Biobank samples of 1.8 ml are frozen to -80 °C in this tube, which needs at least 10% spare volume, stands by itself and drops into square cells 13.0 mm wide at the floor. Its screw cap, taken from the plane the tube stands on, has its mouth at 36 mm, 11.65 mm wide inside, which must find a stop 0.05 mm lower; an 11.4 mm three-start round thread, 1 mm pitch and 0.35 mm deep, from 39 to 45.5 mm; a 10.7 mm plain bore above that; and a ceiling at 46.6 mm. Under the ceiling sits a silicone ring of 8 x 1 mm, to be squeezed by 0.2 mm, round a spigot whose 8.6 mm bead plugs the tube; the yearly need is 400,000.

The cap settles the top end. The mouth is at 45.8 mm, which leaves the ring 0.8 mm, and it is a flat land about 0.9 mm wide. The last 0.8 mm is a plain 10.6 mm spout that enters the cap's 10.7 mm bore. A 12.4 mm collar at 35.95 mm stops the cap.

Medical PP suits contact with the sample. The tube is injection moulded, with split tools forming the thread on the 11.4 mm neck. The core has to leave through the neck, so the bore is 8.6 mm at the mouth and narrows downward. Inside a 12 mm tube that makes a 1.8 mm wall and about 2.16 ml, 20% to spare; 1.8 ml grows to about 1.96 ml as ice.

The bottom is a cone about as thick as the tube, so the melt feeds the wall evenly. A 0.9 mm skirt round it makes the vial stand, and the cone's tip ends 0.8 mm above the foot, so the gate mark cannot rock it.

The model, in build123d:

```python
"""Vial."""

from math import radians, tan
from build123d import *

DRAFT = 0.5
CAPPED_H = 48  # cryovial, 12.4 x 48
VIAL_D = 12.4  # at the collar
COLLAR_H = 1.2
TUBE_D = 12  # cryovial; the bore has to pass the neck, which makes the wall 1.8
BORE = 8.6
BORE_EDGE = 0.1
CONE_H = 5.5  # conical bottom inside a standing skirt
CONE_WALL = 1.8  # as thick as the tube that it feeds
TIP_D = 3.4
TIP_Z = 0.8  # keeps the gate mark above the foot
SKIRT = 0.9
SKIRT_H = 4.7
SKIRT_GAP = 0.5  # between skirt and cone, where they meet
LEAD_IN = 0.5
THREAD_D = 11.4  # the maker's own three-start round thread
SPOUT_D = 10.6  # the neck ends plain, with an unbroken land for the O-ring
SPOUT_H = 0.8
CAP_H = 12
CAP_TOP = 1.4
CAP_GAP = 0.05  # the seal seats first; the collar then stops the cap at 25% squeeze
CORD = 1
GLAND_H = 0.8 * CORD  # 20% squeeze
CAP_Z = CAPPED_H - CAP_H
CEILING = CAP_H - CAP_TOP
SEAL_Z = CEILING - GLAND_H
VIAL_H = CAP_Z + SEAL_Z
SHOULDER_Z = CAP_Z - CAP_GAP
SPOUT_Z = VIAL_H - SPOUT_H


def slope(height, draft=DRAFT):
    """How far a drafted wall leans over that height."""
    return height * tan(radians(draft))


tube_h = SHOULDER_Z - COLLAR_H
foot_r = TUBE_D / 2 - slope(tube_h)
skirt_r = foot_r - SKIRT - slope(SKIRT_H)
cone_r = BORE / 2 - slope(VIAL_H - CONE_H - CONE_WALL)
with BuildPart() as vial:
    with BuildSketch(Plane.XZ):
        # Outside: tube, collar, threaded neck and plain spout
        Polygon((0, 0), (foot_r, 0), (TUBE_D / 2, tube_h), (VIAL_D / 2, tube_h), (VIAL_D / 2, SHOULDER_Z), (THREAD_D / 2, SHOULDER_Z),
                (THREAD_D / 2, SPOUT_Z), (SPOUT_D / 2, SPOUT_Z), (SPOUT_D / 2, VIAL_H), (0, VIAL_H), align=None)
        # Bore with its conical bottom
        Polygon((0, TIP_Z + CONE_WALL), (TIP_D / 4, TIP_Z + CONE_WALL), (cone_r, CONE_H + CONE_WALL),
                (BORE / 2, VIAL_H), (0, VIAL_H), align=None, mode=Mode.SUBTRACT)
        # Hollow between the cone and the skirt
        Polygon((0, 0), (foot_r - SKIRT, 0), (skirt_r, SKIRT_H), (skirt_r - SKIRT_GAP, SKIRT_H),
                (TIP_D / 2, TIP_Z), (0, TIP_Z), align=None, mode=Mode.SUBTRACT)
    revolve(axis=Axis.Z)
    fillet(vial.edges().group_by(Axis.Z)[0].sort_by(SortBy.RADIUS)[-1], LEAD_IN)
    fillet(vial.edges().group_by(Axis.Z)[-1].sort_by(SortBy.RADIUS)[0], BORE_EDGE)

result = vial.part
```
